A walking robot's hip swings sideways between a drive at the back and a bearing at the front. This part is the fixed journal for the front bearing. Distances count forward from the hip's centre, along the swing axis.

- Bearing: 20 × 32 × 7 mm, seated in the moving cradle from 65 to 72 mm. Its inner ring is 23.8 mm across at the shoulder.
- Fixed bracket plate: 73 to 81 mm. It has a 36 mm bore, a recess 58.6 mm in diameter and 3 mm deep in front, and eight M3 threads on a 47 mm circle.
- Six tool holes, 5.5 mm, lie in the recess at radius 26 mm. They are used before this part goes in, and should be covered afterwards.
- Radial load: half of the foot's 1,200 N, plus 175 N m of hip torque over 140 mm, about 1.85 kN in all.
- It goes in from the front, last.
- 40 a year.

Going in last and from the front asks for a flanged plug whose diameters shrink inward. It is turned from 7075, with all seats on one axis.

A 20.01 mm spigot, 7 mm long, fills the bearing's inner ring with a light press. In front of it a 24 mm shoulder, 1 mm long, pushes on the inner ring alone and bridges the gap between cradle and plate. Next, 35.96 mm fits the plate's bore and carries the radial load, so the screws see little of it.

The load acts 3.5 mm from the spigot's root: 1,850 × 3.5 = 6.5 N m. With its 14 mm bore the spigot has a section modulus of about 600 mm³, so the stress is 11 MPa.

The flange is 58 mm across and 3.5 mm thick. It lies in the recess and just covers the tool holes, which reach to radius 28.75 mm. Eight countersunk M3 × 8 screws hold it, and it stands 0.5 mm proud of the plate.

The model, in OpenSCAD:

```openscad
// Hip hub.

$fn = 192;

SEAT = 0.01;
SLIP = 0.04;
LEAD_IN = 0.4;
CLEARANCE = 3.4;
BEARING = [20, 32, 7, 23.8];  // bore, outside, width, inner ring
HIP_PLATE_IN = 73;
HIP_PLATE_OUT = 81;
HIP_HUB_D = 58;
HIP_HUB_SCREWS = 47;
CRADLE_EAR_OUT = 72;

m = 3;
grip = 3.5;
countersink = 6.9;

spigot = BEARING[0];
width = BEARING[2];
shoulder = round(BEARING[3]);
face = HIP_PLATE_OUT + 0.5;
end = CRADLE_EAR_OUT - width;
eps = 0.01;

function toward(p, q, distance) = p + (q - p) / norm(q - p) * distance;

// Revolves a half section about z, from corners [diameter, z]; a third number chamfers that corner.
module turned(corners) {
    n = len(corners);
    points = [for (c = corners) [c[0] / 2, c[1]]];
    rotate_extrude()
        polygon([
            for (k = [0 : n - 1])
                each len(corners[k]) > 2
                    ? [for (j = [k + n - 1, k + 1]) toward(points[k], points[j % n], corners[k][2])]
                    : [points[k]]
        ]);
}

// A bolt circle about z, symmetric about the x axis.
module bolt_circle(count, d, z = 0, start = 0) {
    for (k = [0 : count - 1])
        rotate([0, 0, start + 360 * k / count])
            translate([d / 2, 0, z])
                children();
}

// Clearance hole, with countersink, down from the face.
module clear(d, depth, countersink) {
    sink = (countersink - d) / 2;
    translate([0, 0, -depth])
        cylinder(d = d, h = depth + eps);
    translate([0, 0, -sink])
        cylinder(r1 = d / 2, r2 = countersink / 2 + eps, h = sink + eps);
}

// Along z from the hip's centre.
module hip_hub() {
    difference() {
        turned([
            [14, end],
            [spigot + SEAT, end, LEAD_IN],
            [spigot + SEAT, CRADLE_EAR_OUT],
            [shoulder, CRADLE_EAR_OUT],
            [shoulder, HIP_PLATE_IN],
            [36 - SLIP, HIP_PLATE_IN, LEAD_IN],
            [36 - SLIP, HIP_PLATE_OUT - 3],
            [HIP_HUB_D, HIP_PLATE_OUT - 3],
            [HIP_HUB_D, face, 0.5],
            [28, face, 0.8],
            [28, face - 4],
            [14, face - 4, 0.8]
        ]);
        bolt_circle(8, HIP_HUB_SCREWS, face)
            clear(CLEARANCE, grip + 1, countersink);
    }
}

hip_hub();
```
